The front of a social robot's head: a friendly, still face for older patients, most of them seated.

Datum: the centre of the head, a sphere 242 mm across; y to the rear.

- Neck: a flat top 120 mm across, 105 mm below the datum. M4 screws come up at (0, -30) and (±26, +15) mm; a 4 mm pin, bonded 8 mm deep into the head at (0, +30), enters a 4.3 mm hole in the neck.
- Rear cap: continues the sphere behind y +62 mm. Its lip is 167.4 mm across and 4 mm deep; four M3 screws sit on a radius of 92 mm, at 45 degrees.
- Eyes: two black discs, 24 mm across and 3 mm thick, fitted from behind.
- Load: 72 N pushed at the datum's height.
- Smooth, white, wiped daily.
- Five a year.

A sphere with sunken eyes and a closed-in rear has undercuts everywhere, and five a year pay for no mould. I print it in resin, upright, then sand and paint it.

The wall is 3 mm. Where it is joined it grows: 12 mm at the floor, for M4 bushes bonded into holes 10 mm deep, and an 8 mm ring round the rear mouth for M3 bushes. The push makes 7.6 N m at the neck; tilting back about the rim, 60 mm out, that puts about 56 N on the front screw.

Each eye is a funnel that opens toward the viewer, turned 5 degrees up and 4 degrees outward. These eyes stand 1.09 m above the floor and a seated patient's about 1.1 to 1.25 m, so the gaze has to rise: 1 m away it reaches 1.18 m. Turned 6 degrees down, it would drop to 0.99 m there, at least 0.11 m under the patient's eyes. The funnel's rim is rounded by 8 mm, so it shades softly and wipes clean. The rounding leaves about 2 mm of wall there, so I sand the rims lightly. The discs are bonded behind an 18 mm opening, so their cut edges stay hidden. They sit 94 mm apart and go in through the 168 mm mouth.

The model, in CadQuery:

```python
"""Face shell."""

import math
import cadquery as cq

INSERT_L, BOND = {3: 6, 4: 8}, 0.05  # threaded inserts of d + 1: heat-set in filament, bonded in resin with this gap
WALL = 3
HEAD_Z = 1083
HEAD_R = 121
NECK_TOP = 978
HEAD_SCREW_R = 30
PIN_D = 4
CAP_Y = 62
CAP_BORE = 168
CAP_SCREW_R = 92
CAP_RING = 8
EYE_X, EYE_Y, EYE_Z, EYE_OUT, EYE_UP = 47, -85, 8, 4, 5  # pupils from the head's centre, and the way their sockets open
SOCKET = [(10, 0), (27, 15), (42, 40)]  # radius and height, from the pupil outward
SOCKET_BLEND = 8
PUPIL_D = 18
PUPIL_DISC = 24


def polar(radius, angles):
    return [(radius * math.cos(math.radians(a)), radius * math.sin(math.radians(a))) for a in angles]


HEAD_SCREWS = polar(HEAD_SCREW_R, (30, 150, 270))
PIN_AT = (0, HEAD_SCREW_R)
CAP_SCREWS = polar(CAP_SCREW_R, (45, 135, 225, 315))
EYES = [
    cq.Location((side * EYE_X, EYE_Y, EYE_Z))
    * cq.Location((0, 0, 0), (1, 0, 0), 90 - EYE_UP)
    * cq.Location((0, 0, 0), (0, 1, 0), side * EYE_OUT)
    for side in (1, -1)
]


def eye_socket(wall=0):
    """The funnel round a pupil; with a wall, the lump behind it."""
    (r0, z0), (r1, z1), (r2, z2) = SOCKET
    return (
        cq.Workplane("XZ")
        .moveTo(r0 + 2 * wall, z0 - wall)
        .threePointArc((r1 + 1.3 * wall, z1 - 0.2 * wall), (r2 + 1.1 * wall, z2))
        .lineTo(0, z2)
        .lineTo(0, z0 - wall)
        .close()
        .revolve(360, (0, 0, 0), (0, 1, 0))
    )


def ball(radius):
    return cq.Workplane("XY").sphere(radius).rotate((0, 0, 0), (0, 0, 1), 90)


def front_block(back, bottom):
    """All of the head in front of y = back and above z = bottom."""
    size = 3 * HEAD_R
    return cq.Workplane("XY").box(size, size, size, centered=(True, False, False)).translate((0, back - size, bottom))


def cut_at_eyes(body, tool):
    for eye in EYES:
        body = body.cut(cq.Workplane(obj=tool.val().moved(eye)))
    return body


floor = NECK_TOP - HEAD_Z
room = ball(HEAD_R - WALL).intersect(front_block(CAP_Y - CAP_RING, floor + INSERT_L[4] + 4))
room = cut_at_eyes(room, eye_socket(WALL))

face = cut_at_eyes(ball(HEAD_R), eye_socket())
face = (
    face.edges()
    .filter(lambda e: e.geomType() == "BSPLINE" and e.Center().y < 0)
    .fillet(SOCKET_BLEND)
    .intersect(front_block(CAP_Y, floor))
    .cut(room)
)

pupil = (
    cq.Workplane("XY")
    .circle(PUPIL_D / 2)
    .extrude(5, both=True)
    .union(cq.Workplane("XY", origin=(0, 0, -WALL / 2)).circle(PUPIL_DISC / 2 + 0.15).extrude(-5))
)
face = cut_at_eyes(face, pupil)

# mouth and inserts for the cap
cap_plane = cq.Workplane("XZ", origin=(0, CAP_Y, 0))
face = face.cut(cap_plane.circle(CAP_BORE / 2).extrude(CAP_RING))
face = face.cut(cap_plane.pushPoints(CAP_SCREWS).circle(2 + BOND).extrude(CAP_RING))

# inserts and pin for the neck
neck_plane = cq.Workplane("XY", origin=(0, 0, floor))
face = face.cut(neck_plane.pushPoints(HEAD_SCREWS).circle(2.5 + BOND).extrude(INSERT_L[4] + 2))
face = face.cut(neck_plane.pushPoints([PIN_AT]).circle(PIN_D / 2 + BOND).extrude(8))

result = face
```
